If a window cleaning robot falls, its 6 mm power cord catches it, and a brass stop crimped on the cord pulls with 800 N; this part shuts cord and stop into a bed in the ABS chassis. Take the bed's top as z 0 and the middle between its two 2.9 mm tapping screws, which stand at y ±7 mm, as the origin: the cord lies along x, half sunk in the bed, over two saddles centred at x -3.1 and 3.6; the stop, 9.4 mm across and 9 long with 0.2 chamfers, begins at x 5 and is drawn toward -x. Everyday tugs on the cord shouldn't reach the wires inside. One a robot makes 100,000 a year.

A fall loads the stop's ring, and the bed can only hold its lower half. The clamp carries a matching half: a block over the cord, 8 mm wide, ends at x 5 as a shoulder. Half of 800 N on its 18 mm² is 23 MPa, which PA6-GF30 bears well. The two screws pass this half on to the chassis: 200 N each, on 2.9 x 3 mm of the hole's edge, is 23 MPa again. Their holes leave 0.2 mm of play, so the clamp may slip that far before they bear. Until then only friction holds it, and the bed takes nearly all of the 800 N: about 45 MPa on its own 18 mm², where ABS yields. So the shoulder, and the stop's pocket with it, must move 0.2 mm toward +x: then the play is used up when the stop meets the bed, and both halves bear together.

The stop's pocket is 9.5 mm across, with about 1.8 mm of plastic over it. The plate round both is 3 mm thick and 21.2 wide, with two 3.3 mm holes for the screws.

For everyday tugs, a tooth 2 mm long stands 0.8 mm lower than the rest of the cord's seat. It lies between the two saddles and bends the cord down there, so friction holds the sheath before the stop moves.

All seats open downward, so the clamp is moulded without slides.

The model, in CadQuery:

```python
"""Cord clamp. Shuts the cord's stop in its bed in the chassis. Ahead of it, its tooth bends the cord down between two saddles."""

import cadquery as cq

CLEAR_D = 3.3
CORD_D = 6
CLAMP_X, CLAMP_SPAN, CLAMP_T = 32, 14, 3
CLAMP_BITE = 0.8  # the clamp's tooth bends the cord down between two saddles
STOP_X, STOP_D, STOP_L = 37, 9.4, 9  # the stop crimped on the cord; STOP_X, like CLAMP_X, is counted from the robot's middle, and the part is drawn from the middle between its screws


def cord_seat(x0, x1, d, z):
    """A round bed along the cord."""
    plane = cq.Plane(origin=(x0, 0, z), xDir=(0, 0, -1), normal=(1, 0, 0))
    return cq.Workplane(plane).circle(d / 2).extrude(x1 - x0)


stop, end = STOP_X - CLAMP_X, STOP_X - CLAMP_X + STOP_L + 1.8

clamp = (
    cq.Workplane("XY", origin=(-4, 0, 0))
    .box(end + 4, CLAMP_SPAN + 7.2, CLAMP_T, centered=(False, True, False))
    .edges("|Z")
    .fillet(3)
)

cord_cover = (
    cq.Workplane("XY", origin=((stop - 3.9) / 2, 0, CLAMP_T))
    .rect(stop + 3.9, 8)
    .extrude(CORD_D / 2, taper=2)
)
stop_cover = (
    cq.Workplane("XY", origin=((stop - 1.8 + end - 0.1) / 2, 0, CLAMP_T))
    .placeSketch(cq.Sketch().rect(end - stop + 1.7, STOP_D + 4.4).vertices().fillet(1))
    .extrude(STOP_D / 2 + 1.8 - CLAMP_T, taper=20)
)
clamp = clamp.union(cord_cover).union(stop_cover)

for x0, x1, d, z in (
    (-5, -1, CORD_D, 0),
    (-1, 1, CORD_D, -CLAMP_BITE),
    (1, end + 1, CORD_D, 0),
    (stop - 0.05, stop + STOP_L + 0.2, STOP_D + 0.1, 0),
):
    clamp = clamp.cut(cord_seat(x0, x1, d, z))

holes = (
    cq.Workplane("XY")
    .pushPoints([(0, -CLAMP_SPAN / 2), (0, CLAMP_SPAN / 2)])
    .circle(CLEAR_D / 2)
    .extrude(CLAMP_T)
)

result = clamp.cut(holes)
```
